- Protects two motor leads, 6 and 4 mm thick, where they enter a robot's wrist through a hollow steel axle. The wrist swings through 230° and the leads twist and slide a little each time.
- Datum: outer end face of the axle.
- The axle's bore is 16 mm and 22 mm long. Behind it the wrist body goes on with a 16.5 mm opening, to 42 mm deep.
- Four screw heads on the end face leave 20.5 mm free across the middle.
- Nothing may work loose, and no tool reaches the inner end.
- Dry, no grease. 400 a year.

The leads rub here at every swing, so I want a slippery, soft-edged surface with no lubricant: acetal, turned from rod. Both ends of the bore are rounded to a 1 mm radius, because a 0.5 mm chamfer would leave two corners at each end that can chafe the leads. At the inner end the 1.6 mm wall just holds that radius and the 0.5 mm lead-in on the outside of the sleeve.

The sleeve is 16.2 mm outside and is pressed into the 16 mm bore. That squeezes it by 1.25%, or about 35 MPa at acetal's stiffness, below its yield, and it needs no screw or glue. It reaches 29 mm deep, 7 mm past the end of the axle, so the leads never touch the joint between steel and casting. In the 16.5 mm opening it stands free.

The bore is 13 mm, against 10 mm for the two leads side by side, which leaves them room to twist. A rim 19 mm across and 1.5 mm thick covers the outer edge of the axle's bore, stops the liner from going in too far, and fits between the screw heads.

The part in CadQuery (millimetres):

```python
"""Axle liner. z points out of the wrist along the axle, whose outer end face, the datum, is at z = 46."""

import cadquery as cq

LEAD_IN = 0.5
AXLE_END = 46
AXLE_BORE = 16
START = 17
SLEEVE_R = (AXLE_BORE + 0.2) / 2
FLANGE_R = 19 / 2
FLANGE_END = AXLE_END + 1.5
BORE_R = 13 / 2
LINER_EDGE_R = 1  # at both ends of the bore, where the leads rub

# (r, z) around the section, with a lead-in on each outside edge
section = [
    (BORE_R, START),
    (SLEEVE_R - LEAD_IN, START),
    (SLEEVE_R, START + LEAD_IN),
    (SLEEVE_R, AXLE_END),
    (FLANGE_R - LEAD_IN, AXLE_END),
    (FLANGE_R, AXLE_END + LEAD_IN),
    (FLANGE_R, FLANGE_END - LEAD_IN),
    (FLANGE_R - LEAD_IN, FLANGE_END),
    (BORE_R, FLANGE_END),
]

result = (
    cq.Workplane("XZ")
    .polyline(section)
    .close()
    .revolve(360, (0, 0), (0, 1))
    .edges(cq.selectors.RadiusNthSelector(0))
    .fillet(LINER_EDGE_R)
)
```
